Please design the foot for the landing runners of a crop-spraying quadcopter. One goes on each end of two aluminium tubes, 18 mm in outside diameter with a 1.5 mm wall. It closes the tube, grips the ground and keeps the runner's metal off concrete and trailer floors.

The nearest leg fitting starts 157 mm from the tube's end and has a radius of 12.8 mm about the tube's axis; it should not touch a flat floor when the machine is parked. The foot carries 96 N standing and 380 N in a hard landing.

It must stay on without tools or adhesive, and a depot hand must be able to pull it off. Sun, mud, fertiliser and daily rinsing are normal. 4,800 a year.

The foot is a soft cap that holds itself on, so it is compression moulded in EPDM, which stands sun, water and fertiliser.

The bore is 17 mm on an 18 mm tube. That stretch and a grip 53 mm long hold it, and it can still be pulled off. A 5 mm wall closes the end and takes the knock when the runner meets something head on.

Outside it is 32 mm in diameter, a radius of 16 mm. That keeps the leg fittings 3.2 mm off a flat floor before the rubber squashes, or 3.5 mm once the tube has stretched it; in a hard landing they may touch. When the machine is parked, they stay clear. A runner's two fittings are 140 mm apart between their middles and let the tube tilt a little, so 96 N on each foot, 155 mm outside them, bows it by 96 x 155² x (2 x 155 + 3 x 140) / (6 x 69,000 x 2,670) = 1.5 mm, and rubber of 60 Shore A, 7 mm thick here, squashes by about 0.7 mm. That makes 2.2 mm and leaves 1.3 mm. A foot of 28 mm would be too small: its thinner rubber squashes by only 0.5 mm, but that and the bow make 2 mm, and it lifts the fittings by just 1.5 mm. The end is rounded to 7 mm, and the rear tapers down to 21 mm so that it does not catch in grass. Two shallow grooves, 0.8 mm deep, run round the part that stands on the ground.

It is formed on a single core pin, from which the rubber stretches free.

CAD program (OpenSCAD, mm):

```openscad
// Skid foot.

$fn = 96;

SKID_D = 18;
FOOT_D = 32;  // keeps the leg fittings off the floor when the parked machine bows the tube
FOOT_LENGTH = 58;
FOOT_END = 5;

r = FOOT_D / 2;
top = FOOT_LENGTH - FOOT_END;
top_r = SKID_D / 2 + 1.5;
bore_r = SKID_D / 2 - 0.5;

end_round = 7;
shoulder_z = 34;
shoulder_round = 20;
taper = atan((r - top_r) / (top - shoulder_z));  // from the vertical

// Points on an arc about centre c, from angle a to angle b
function arc(c, radius, a, b, steps) =
    [for (i = [0:steps]) let (t = a + (b - a) * i / steps)
        c + radius * [cos(t), sin(t)]];

ribs = [for (z = [8, 22])
    each [[r, z], [r - 0.8, z + 0.8], [r - 0.8, z + 1.7], [r, z + 2.5]]];

rotate_extrude()
    polygon([
        [0, -FOOT_END],
        each arc([r - end_round, end_round - FOOT_END], end_round, -90, 0, 24),
        each ribs,
        each arc([r - shoulder_round, shoulder_z - shoulder_round * tan(taper / 2)],
                 shoulder_round, 0, taper, 8),
        [top_r, top],
        [bore_r, top],
        [bore_r, 0],
        [0, 0]
    ]);
```
